The front of a laser cabinet must open for access to the arm's controller, and there is no room beside it for a door to swing. Heights are from the floor, x from the middle, y back from the front.

- Floor pan: top at height 83, front edge at y 18. Two M4 studs stand 5 mm up from it at x ±100, y 30.
- The opening ends at height 664, at the console's front edge. At the bottom the cabinet's sides lean in to 192 mm from the middle; from height 135 up they stand 203.5 mm from it.
- Two posts behind the front, from height 136 to 662, with inner edges at x ±183.5. Magnet catches on them at height 560 hold the unlocked door.
- Two quarter-turn locks with 19 mm barrels at x ±160, height 623. Their cams reach 35 mm and close behind the posts.
- An M5 earth stud at x −150, y 29.5.
- One person removes it. 300 a year.

With no room to swing, the door lifts off. It is one sheet of 1.5 mm DC01, laser cut, bent and powder coated, and weighs about 2.7 kg.

The bottom curls back with a 20 mm inside radius into a level flange that ends 37 mm behind the front. The flange rests on the floor pan, and two 4.8 mm holes drop over the M4 studs, so the foot can't slide out. To remove it, one turns both locks, tips the top forward and lifts it off the studs. The curl also clears the pan's front edge and stiffens the bottom.

The width is 382 mm, about 1 mm clear of the leaning sides at the foot. Higher up the sides stand further out, but the door still overlaps each post by 7.5 mm, which closes the gap from height 136 up. Below the posts a wedge stays open on each side, from about 1 mm at the foot to 12.5 mm at height 135. The door's top is at 662, 2 mm under the console. The lock holes are 19.3 mm. The flange also takes the earth stud, out of sight. Its lead runs to the floor pan, so one undoes it before carrying the door away, and puts it back before the door is closed.

CAD program (OpenSCAD, mm):

```openscad
// Door.

$fn = 96;

cabinet_floor = 80;
cabinet_door_top = 662;
cabinet_t = 1.5;
pan_t = 3;
door_wide = 382;
door_curl = 20;
door_flange = 37;
door_studs = [100, 30];
door_stud = 4;
door_lock = [160, 623];
door_lock_d = 19;
earth_stud_d = 5;
earth_door = [-150, 29.5];

door_bottom = cabinet_floor + pan_t;
eps = 0.1;

function arc(centre, r, from, to, steps = $fn / 4) =
    [for (i = [0 : steps])
        let (a = from + (to - from) * i / steps)
        centre + r * [cos(a), sin(a)]];

// The section of the sheet: front, curl and bottom flange.
module folded(top, bottom, flange, t, radius) {
    centre = [radius + t, bottom + radius + t];
    polygon(concat(
        [[0, top]],
        arc(centre, radius + t, 180, 270),
        [[flange, bottom], [flange, bottom + t]],
        arc(centre, radius, 270, 180),
        [[t, top]]
    ));
}

module hole(d) {
    translate([0, 0, -eps])
        cylinder(d = d, h = cabinet_t + 2 * eps);
}

module door() {
    difference() {
        rotate([90, 0, 90])
            linear_extrude(door_wide, center = true)
                folded(cabinet_door_top, door_bottom, door_flange, cabinet_t, door_curl);

        for (side = [-1, 1]) {
            translate([side * door_lock[0], 0, door_lock[1]])
                rotate([-90, 0, 0])
                    hole(door_lock_d + 0.3);
            translate([side * door_studs[0], door_studs[1], door_bottom])
                hole(door_stud + 0.8);
        }

        translate([earth_door[0], earth_door[1], door_bottom])
            hole(earth_stud_d);
    }
}

door();
```
